In the indexing head of a tape feeder, a fixed shaft carries a sprocket hub and a swing lever, both with 8.00 mm bores, and keeps a pitch plate from turning. Measured from the face of an aluminium boss with a 6.00 mm through hole 8 mm long, hub and lever take up the first 9.4 mm and the 3 mm thick plate starts at 9.6 mm; the plate has 30 V-shaped notches, 12° apart and 7.0 to 8.1 mm across, is held down by an M4 × 8 countersunk screw, and must be free to turn to another notch once it is lifted 1.75 mm. Five times a second the lever strikes the plate with up to 57 N × 19 mm = 1.08 N·m, and the same 57 N pushes sideways 10.4 mm above the boss; 3,000 are needed a year.

One piece has to be a bearing, a torque anchor and a seat for the plate. It is turned and tapped in one chucking from 42CrMo4, then the splines are milled and it is blackened.

- **Shank:** 6.03 mm × 8 mm, pressed into the boss. Bending here is 57 × 10.4 / 21.5 = 28 MPa.
- **Journal:** 7.95 mm, which leaves 0.05 mm for running.
- **Splines:** ten, each three notches apart, so they fit the plate at every 12° step yet leave gaps wide enough to mill. They are 1.4 mm long, so a 1.75 mm lift clears them. If all share the load, they see 1,080 / (3.73 × 10 × 0.49 × 1.4) = 42 MPa.
- **Plate seat:** where the splines end, the full journal forms a ledge at 9.6 mm. The screw clamps the plate there and leaves hub and lever free.
- **Screw hole:** M4, 8 mm deep. A 6.1 mm countersink makes room for the screw's cone, which reaches 0.9 mm below the shaft's end.

CAD program (build123d, mm):

```python
"""Sprocket shaft."""

from build123d import *

PLAY, GRIP = 0.05, 0.03                  # off a running shaft; on a pressed one
O = Vector(0, 0)


def swung(point, pivot, angle):
    return pivot + (point - pivot).rotate(Axis.Z, angle)


BACK = -19
TEETH = 30
SHAFT_D = 8
SHAFT_SEAT = -11
LINK_Z = -1.4
SPLINES, SPLINE_LENGTH = TEETH // 3, 1.4   # on the shaft's end; the pitch plate has TEETH notches
SHAFT_SINK = 6.1


def outline(*corners, about=O):
    """A polygon of (x, y), (x, y, radius) or (point, radius) corners, with its origin at about."""
    corners = [(c[0].X, c[0].Y, c[1]) if isinstance(c, tuple) and isinstance(c[0], Vector) else (*c, 0)[:3] for c in corners]
    corners = [(Vector(x, y) - about, radius) for x, y, radius in corners]
    with BuildSketch() as sketch:
        Polygon(*[point for point, _ in corners], align=None)
        for point, radius in corners:
            if radius:
                fillet(sketch.vertices().sort_by_distance(point)[0], radius)
    return sketch.sketch


def turned(start, *steps, hole=0, ends=(0.3, 0.3)):
    """A round piece along z from start: (diameter, length) steps, (diameter, length, far diameter) cones, and a chamfer at each end."""
    corners, z = [(hole / 2, start)], start
    for diameter, length, *far in steps:
        corners += [corner for corner in ((diameter / 2, z), ((far or [diameter])[0] / 2, z + length)) if corner not in corners]
        z += length
    with BuildPart() as piece:
        with BuildSketch(Plane.XZ) as section:
            Polygon(*corners, (hole / 2, z), align=None)
            for corner, size in zip((corners[1], corners[-1]), ends):
                if size:
                    chamfer(section.vertices().sort_by_distance(corner)[0], size)
        revolve(axis=Axis.Z)
    return piece.part


def plain_sprocket_shaft():
    return turned(BACK - SHAFT_SEAT, (6 + GRIP, SHAFT_SEAT - BACK), (SHAFT_D - PLAY, LINK_Z + SPLINE_LENGTH - SHAFT_SEAT), ends=(0.3, 0))


def shaft_splines():
    tooth = ((3.2, -0.34, 0.55), (4, -0.085, 0), (4, 0.085, 0), (3.2, 0.34, 0.55))
    return outline(*[(swung(Vector(x, y), O, 360 * k / SPLINES), root) for k in range(SPLINES) for x, y, root in tooth])


with BuildPart() as shaft:
    add(plain_sprocket_shaft())
    end = shaft.faces().sort_by(Axis.Z)[-1].center()
    with BuildSketch(Plane.XY.offset(end.Z)):
        Circle(SHAFT_D)
        add(shaft_splines(), mode=Mode.SUBTRACT)
    extrude(amount=-SPLINE_LENGTH, mode=Mode.SUBTRACT)
    with Locations(end):
        CounterSinkHole(2, SHAFT_SINK / 2, 8, 90)

result = shaft.part
```
